An energy chain is towed along a gantry by an arm on the moving bridge. This bracket joins the arm to the chain's end link.

Datum: the arm's top face, y from its centreline, x outward along it. The arm is aluminium, 20 mm wide, with its flat top from x −90 to 175; it can be drilled and tapped from above. The chain's end link has a foot from x 12 to 132 and y −90 to −120, which must rest 173.6 mm above the arm. Two M6 screws hold it at x 42 and 102, y −105.

Allow 150 N in any direction at the link, reversing with every move at up to 2 m/s. One per machine, 25 a year.

The chain sits 105 mm to one side of an arm only 20 mm wide and 173.6 mm above it, and it pulls across the arm as well as up and down. From the arm's far edge the link is 115 mm out and 173.6 mm up, a lever of 208 mm, so 150 N in the worst direction tips the bracket with 150 × 0.208 = 31.2 N m. Against that edge, 10 mm from the arm's centreline, two foot screws hold that with 31.2 / 0.010 / 2 = 1560 N each, about a tenth of what an M8 screw of class 8.8 is tightened to.

The bracket is a Z folded from 6 mm S355, 150 mm wide, from y −120 to 30. Its foot lies on the arm from x −75 to the upright, and two M8 screws hold it at x −60 and −30. The upright rises to the top flange, whose upper face is at 173.6 mm and runs out to x 178. There a 9 mm hole at x 163, above the arm's centreline, takes an M8 tie rod down to the arm, so the flange is held at both ends.

Two tapped M6 holes receive the end link. The bracket is laser-cut and folded twice with a 9 mm inside radius.

CAD program (OpenSCAD, mm):

```openscad
// X tow bracket. y = 0 is the middle of its width; the arm's centreline, the brief's datum, lies at y = 45.

$fn = 96;
eps = 0.01;

CLEAR_8 = 9;  // ISO 273, medium

LINK = 100;
BEND_LINKS = 5;
END_LINK_HOLES = [[42, -60], [102, -60]];
END_LINK_HOLE_D = 6;
TRAY_T = 2;
BEND_R = 1.5;  // inside radius in thicknesses
TOW_T = 6;
ARM_TOP = 152;  // above the underside of the tray
X_TOW_H = TRAY_T + LINK / sin(90 / BEND_LINKS) - ARM_TOP;
X_TOW_FOOT = -75;
X_TOW_END = 178;
X_TOW_W = 150;
X_TOW_HOLES = [[-60, 45, TOW_T], [-30, 45, TOW_T]];
TIE_ROD = [163, 45, X_TOW_H];

function arc(centre, r, from, to, steps = $fn / 4) =
    [for (k = [0 : steps])
        let (a = from + (to - from) * k / steps)
        centre + r * [cos(a), sin(a)]];

// Holes down from the spots, which lie on the upper face.
module holes(spots, d, depth) {
    for (spot = spots)
        translate(spot - [0, 0, depth + eps])
            cylinder(d = d, h = depth + 2 * eps);
}

// A strip folded up from the foot and out to the chain.
module folded() {
    inner = BEND_R * TOW_T;
    outer = (BEND_R + 1) * TOW_T;
    low = [-inner, outer];
    high = [outer, X_TOW_H - outer];

    rotate([90, 0, 0])
        linear_extrude(height = X_TOW_W, center = true)
            polygon(concat(
                [[X_TOW_FOOT, 0]],
                arc(low, outer, -90, 0),
                arc(high, inner, 180, 90),
                [[X_TOW_END, X_TOW_H - TOW_T], [X_TOW_END, X_TOW_H]],
                arc(high, outer, 90, 180),
                arc(low, inner, 0, -90),
                [[X_TOW_FOOT, TOW_T]]
            ));
}

difference() {
    folded();
    holes(concat(X_TOW_HOLES, [TIE_ROD]), CLEAR_8, TOW_T);
    holes([for (p = END_LINK_HOLES) [p[0], p[1], X_TOW_H]], END_LINK_HOLE_D, 2 * TOW_T);
}
```
